We need a bridge over a robot car's controller to carry its motor driver, 100 a year. Datum: car's centre on the ground, x forward, z up, mm.
- Side walls' inner faces at y ±21.5, tops at z 58. M3 screws come in through them at x ±39.25, z 52.5, and end at y ±18.3.
- Roof beneath at z 42.5, from x −40 to 42. A screw head at (−35.5, 19) reaches z 48.3.
- A switch's shelf begins at x 43.8, from y −4.3 to the left wall, z 44 to 48.
- Electronics reach z 64 between x −32 and −4, and 57.6 elsewhere.
- A USB plug 13.5 wide passes forward at y −11.4.
- Driver board 43 square, centre x −20.7, holes on a 36.75 square, underside at z 75 or lower. Its pins hang 1.9: at (−27 ±2.5, ±17.3), at (−5.8, ±7.3), and the rest within |y| 14.1, x −39 to −11. Its heat sink gets hot.
- Two 1.2 mm leads a side run along y ±17.5.
- A hand presses with 60 N.

Heat above and small features below suggest PA12 printed from powder: it stands the warmth better than PETG, and legs, bosses and clips need no supports.

A 3 mm plate at z 64.5 to 67.5 just clears the electronics. Four legs, 3 thick, lie against the walls and take the screws in threaded inserts. They leave about 0.35 beside the USB plug, and the screws' tips only 0.15. The front legs reach down to the roof; the rear ones stop at z 48.5, over the screw head.

Four bosses lift the driver 1.5. Most of its pins hang over a 34 by 29.8 opening. Under the others the plate is relieved by 1, which makes 2.5 of room. Clips under the plate take the leads from the sides. There is also a window and four spare holes.

The reliefs thin the side strips to 2 mm in part. There the 60 N gives about 40 MPa, close to the material's 48, so it needs a press test.

The part in FreeCAD (millimetres):

```python
"""Deck. A bridge over the controller. The inner motor screws hold its four legs, which spring to the walls by the print's tolerance."""

import math
import FreeCAD as App
import Part
from FreeCAD import Vector

AXLE_X = 48  # half the wheelbase
WHEEL_R = 32
AXLE_Z = WHEEL_R
SPARE_HOLE = 3.2
INSERT_D = 4  # seat of an M3 heat-set insert
MOUNT_PITCH, MOUNT_Z = 17.5, 20.5
WALL_IN = 21.5
SCREW_Z = AXLE_Z + MOUNT_Z
INNER_SCREW_X = AXLE_X - MOUNT_PITCH / 2
ROOF_TOP = 42.5
DECK_X, DECK_T, DECK_TOP = 43.3, 3, 67.5
LEG_L, LEG_T, LEG_R, REAR_LEG_LOW = 7.6, 3, 2, 48.5
DECK_WINDOW = (12, 16, 26.6)  # middle, length, width
DECK_HOLES = (29.8, 12, 26.8)  # middle, spacing along, spacing across
DECK_OPENING = (-23, 34, 29.8)  # under the driver
DECK_BOSS_D = 7.2  # bulges 0.5 past the deck's edge, for wall round the insert
MOTOR_LEAD_D, CLIP_X, CLIP_Y, CLIP_L, CLIP_WALL = 1.2, 21, 17.5, 4, 1.4
PITCH = 2.54
TAIL_ROOM, TAIL_MARGIN = 2.5, 2  # under a bought module, and round each of its pins
TERMINAL_PITCH = 5.08
SINK_FINS = (2.6, 7.3)
PH_PITCH = 2


def row(count, pitch, y=0):
    return [((k - (count - 1) / 2) * pitch, y) for k in range(count)]


PINS = {
    "strip 10": (row(10, PITCH), 1),
    "strip 8": (row(8, PITCH), 1),
    "strip 6": (row(6, PITCH), 1),
    "header 2": (row(2, PITCH), 1),
    "header 4": (row(4, PITCH), 1),
    "header 2x3": ([(x, y) for x, _ in row(3, PITCH) for y in (-PITCH / 2, PITCH / 2)], 1),
    "header 6+2": (row(6, PITCH) + row(2, 5 * PITCH, PITCH), 1),
    "terminal 2": (row(2, TERMINAL_PITCH), 1.3),
    "terminal 3": (row(3, TERMINAL_PITCH), 1.3),
    "dip 28": (row(14, PITCH, -1.5 * PITCH) + row(14, PITCH, 1.5 * PITCH)[::-1], 0.8),
    "multiwatt 15": ([(x, 2 * PITCH * (k % 2)) for k, (x, _) in enumerate(row(15, PITCH / 2))], 1),
    "usb b": ([(0, 1.25), (0, -1.25), (2, -1.25), (2, 1.25)], 0.95),
    "jack": ([(0, 0), (6, 0), (3, 4.7)], 1.6),
    "sink": (row(2, 2 * SINK_FINS[1]), 1.8),
    "ph 4": (row(4, PH_PITCH), 0.75),
    "ph 6": (row(6, PH_PITCH), 0.75),
}
DRIVER_X = -20.7
DRIVER_HOLE_PITCH = 36.75
DECK_BOSS_H = 1.5
DRIVER_Z = DECK_TOP + DECK_BOSS_H
DRIVER_HOLES = [(sx * DRIVER_HOLE_PITCH / 2, sy * DRIVER_HOLE_PITCH / 2) for sx in (1, -1) for sy in (1, -1)]
SINK_FACE = 13.4
SINK_BASE = 3
CHIP_BACK = 9.66
DRIVER_PARTS = {
    "U1": ("multiwatt 15", SINK_FACE - CHIP_BACK, 0, -90),
    "J1": ("terminal 2", -6.3, 17.3, 180),
    "J2": ("terminal 2", -6.3, -17.3, 0),
    "J3": ("terminal 3", -17.5, 7.7, -90),
    "J4": ("header 6+2", -17.7, -7.7, -90),
    "J5": ("header 2", -11.8, 6.3, 90),
    "H5": ("sink", SINK_FACE + SINK_BASE / 2, 0, 90),
    "C1": ("can", -3.6, 6.9, -90),
    "C2": ("can", -10.2, -8.5, 0),
}


def block(x0, x1, y0, y1, z0, z1):
    """A box between its faces."""
    return Part.makeBox(abs(x1 - x0), abs(y1 - y0), abs(z1 - z0), Vector(min(x0, x1), min(y0, y1), min(z0, z1)))


def rod_z(d, x, y, z0, z1):
    return Part.makeCylinder(d / 2, z1 - z0, Vector(x, y, z0))


def rod_y(d, x, z, y0, y1):
    return Part.makeCylinder(d / 2, y1 - y0, Vector(x, y0, z), Vector(0, 1, 0))


def polar(radius, degrees):
    return (radius * math.cos(math.radians(degrees)), radius * math.sin(math.radians(degrees)))


def pins_of(part):
    """Where a part's pins pass through its board."""
    kind, x, y, turn = part
    c, s = polar(1, turn)
    return [(x + c * u - s * v, y + s * u + c * v) for u, v in PINS[kind][0]]


under = DECK_TOP - DECK_T

# Seen from the side: a plate on a long front leg and a short rear one
side = [(DECK_X, DECK_TOP), (-DECK_X, DECK_TOP), (-DECK_X, REAR_LEG_LOW), (LEG_L - DECK_X, REAR_LEG_LOW), (LEG_L - DECK_X, under),
        (DECK_X - LEG_L, under), (DECK_X - LEG_L, ROOF_TOP), (DECK_X, ROOF_TOP)]
outline = Part.makePolygon([Vector(x, -WALL_IN, z) for x, z in side + side[:1]])
deck = Part.Face(outline).extrude(Vector(0, 2 * WALL_IN, 0))
deck = deck.makeFillet(LEG_R, [e for e in deck.Edges if abs(e.CenterOfMass.z - under) < 0.01 and abs(e.CenterOfMass.y) < 0.01])

# Seen from the front: an arch
arch = block(-DECK_X, DECK_X, LEG_T - WALL_IN, WALL_IN - LEG_T, 0, under)
arch = arch.makeFillet(LEG_R, [e for e in arch.Edges if abs(e.CenterOfMass.z - under) < 0.01 and abs(e.CenterOfMass.x) < 0.01])
deck = deck.cut(arch).removeSplitter()

low = [e for e in deck.Edges if e.BoundBox.ZLength < 0.01 and e.CenterOfMass.z < SCREW_Z]
toes = [e for e in low if e.CenterOfMass.x > DECK_X - 0.1]  # lead in past the switch's shelf
deck = deck.makeChamfer(0.8, toes + [e for e in low if abs(e.CenterOfMass.y) > WALL_IN - 0.1])

for x, length, width in (DECK_WINDOW, DECK_OPENING):
    window = block(x - length / 2, x + length / 2, -width / 2, width / 2, under, DECK_TOP)
    window = window.makeFillet(2.5, [e for e in window.Edges if e.BoundBox.ZLength > DECK_T / 2])
    deck = deck.cut(window)
for sx in (1, -1):
    for sy in (1, -1):
        deck = deck.cut(rod_z(SPARE_HOLE, DECK_HOLES[0] + sx * DECK_HOLES[1] / 2, sy * DECK_HOLES[2] / 2, under, DECK_TOP))

for x, y in DRIVER_HOLES:
    deck = deck.fuse(rod_z(DECK_BOSS_D, DRIVER_X + x, y, under, DRIVER_Z)).removeSplitter()
    deck = deck.cut(rod_z(INSERT_D, DRIVER_X + x, y, under, DRIVER_Z))

# Reliefs for the pins of the driver's side terminals and heat sink
for ref in ("J1", "H5"):
    xs, ys = zip(*pins_of(DRIVER_PARTS[ref]))
    reach = max(ys) + TAIL_MARGIN
    deck = deck.cut(block(DRIVER_X + min(xs) - TAIL_MARGIN, DRIVER_X + max(xs) + TAIL_MARGIN, -reach, reach, DRIVER_Z - TAIL_ROOM, DECK_TOP))

# Clips for the front motors' leads, which slip in from the sides
slot, depth = MOTOR_LEAD_D / 2 + 0.05, 2 * MOTOR_LEAD_D + 0.4
for sy in (1, -1):
    deck = deck.fuse(block(CLIP_X - CLIP_L / 2, CLIP_X + CLIP_L / 2, sy * (CLIP_Y - slot - CLIP_WALL), sy * (CLIP_Y + slot + CLIP_WALL), under - depth - CLIP_WALL, under)).removeSplitter()
    deck = deck.cut(block(CLIP_X - CLIP_L, CLIP_X + CLIP_L, sy * (CLIP_Y - slot), sy * (CLIP_Y + slot), under - depth, under))
    deck = deck.cut(block(CLIP_X - CLIP_L, CLIP_X + CLIP_L, sy * (CLIP_Y + slot + CLIP_WALL), sy * CLIP_Y, under - MOTOR_LEAD_D + 0.2, under))

for sx in (1, -1):
    deck = deck.cut(rod_y(INSERT_D, sx * INNER_SCREW_X, SCREW_Z, -WALL_IN, WALL_IN))

result = deck.removeSplitter()
Part.show(result)
```
